- Guides a push-rod camera from a tilting elbow on a crawler to the wall of a large sewer.
- Datum: the elbow's shoulder. The mouth must be 1,250 ahead of it.
- Elbow: ends in a round spigot, Ø96.7 x 40, for bonding.
- Mouth: a printed lead-in ring is made to suit, and glued over the last 10 mm.
- Camera: Ø60, ramped at both ends, 1 kg. A springy steering pin with a Ø20 ball stands out ahead of it, within its Ø60; a Ø20 neck, 130 long, and the stiff Ø15 rod follow. All slide through in both directions and must not drop into anything or hook.
- Sewage and grit must fall out, and the operator must see the camera inside.
- Mass: 1 kg at most, as every gram loads the tilt and roll drives.
- 60 a year.

The tube is long, hangs from one end and needs large openings. I laser-cut aluminium 5052 sheet, 1.52 thick, in the flat with all its openings, then roll it to Ø100 and weld one seam. The seam is dressed flush inside and out, as the spigot has under 0.2 of room all round and the camera slides over it. The openings' edges are rounded off.

Sixteen rows of six rounded diamonds, each about 80 x 35, are staggered by half a step. They leave slanting struts about 10 wide. The openings take out some 0.7 kg and leave about 0.85. Each is much narrower than the camera, which therefore rides across. The neck, the rod and the pin's ball are narrower than an opening. Camera and rod carry the neck across between them. The ball can dip in, the more so if the camera pans inside the tube: the pin must point straight ahead there, and is still to be tried in both directions on the first tube.

The first row is centred 178 from the shoulder, so the bonded end is whole; the last 85 mm at the mouth is whole too. At the first row about a third of the section is left, a modulus near 3,700 mm³. The camera at the mouth makes 9.81 × 1.07 = 10.5 N m there. The tube's own weight ahead of that row, 0.65 kg at 0.59 m, adds 3.8 N m: 14.3 together, or about 4 MPa.

The model, in CadQuery:

```python
"""Extension tube."""

import cadquery as cq

TUBE_WALL = 1.52
TUBE_D, TUBE_LENGTH = 100, 1250
OPENING_FIRST = 178
OPENING_STEP = 63
OPENING_ROWS = 16
OPENINGS_ROUND = 6
OPENING = [(0, -53, 7), (19.5, 0, 16), (0, 53, 7), (-19.5, 0, 16)]


def opening_places():
    step = 360 / OPENINGS_ROUND
    return [(step * (k + row % 2 / 2), OPENING_FIRST + row * OPENING_STEP) for row in range(OPENING_ROWS) for k in range(OPENINGS_ROUND)]


middle = (TUBE_D - TUBE_WALL) / 2
corners = [cq.Vector(middle, u, v) for u, v, _ in OPENING]
diamond = cq.Face.makeFromWires(cq.Wire.makePolygon(corners, close=True))
for corner, (_, _, radius) in zip(corners, OPENING):
    diamond = diamond.fillet2D(radius, [v for v in diamond.Vertices() if (v.Center() - corner).Length < 1e-4])
diamond = diamond.outerWire()

# The sides of an opening run towards the tube's axis
opening = cq.Solid.makeLoft(
    [diamond.transformGeometry(cq.Matrix([[k, 0, 0, 0], [0, k, 0, 0], [0, 0, 1, 0]])) for k in (0.85, 1.05)],
    True,
)

rows = [0, *sorted({z for _, z in opening_places()}), TUBE_LENGTH]
tube = (
    cq.Workplane("XZ")
    .polyline([(TUBE_D / 2, z) for z in rows] + [(TUBE_D / 2 - TUBE_WALL, z) for z in reversed(rows)])
    .close()
    .revolve(360, (0, 0, 0), (0, 1, 0), clean=False)
)
openings = cq.Compound.makeCompound(
    [opening.moved(cq.Location(cq.Vector(0, 0, z), cq.Vector(0, 0, 1), angle)) for angle, z in opening_places()]
)

result = tube.cut(openings, clean=False)
```
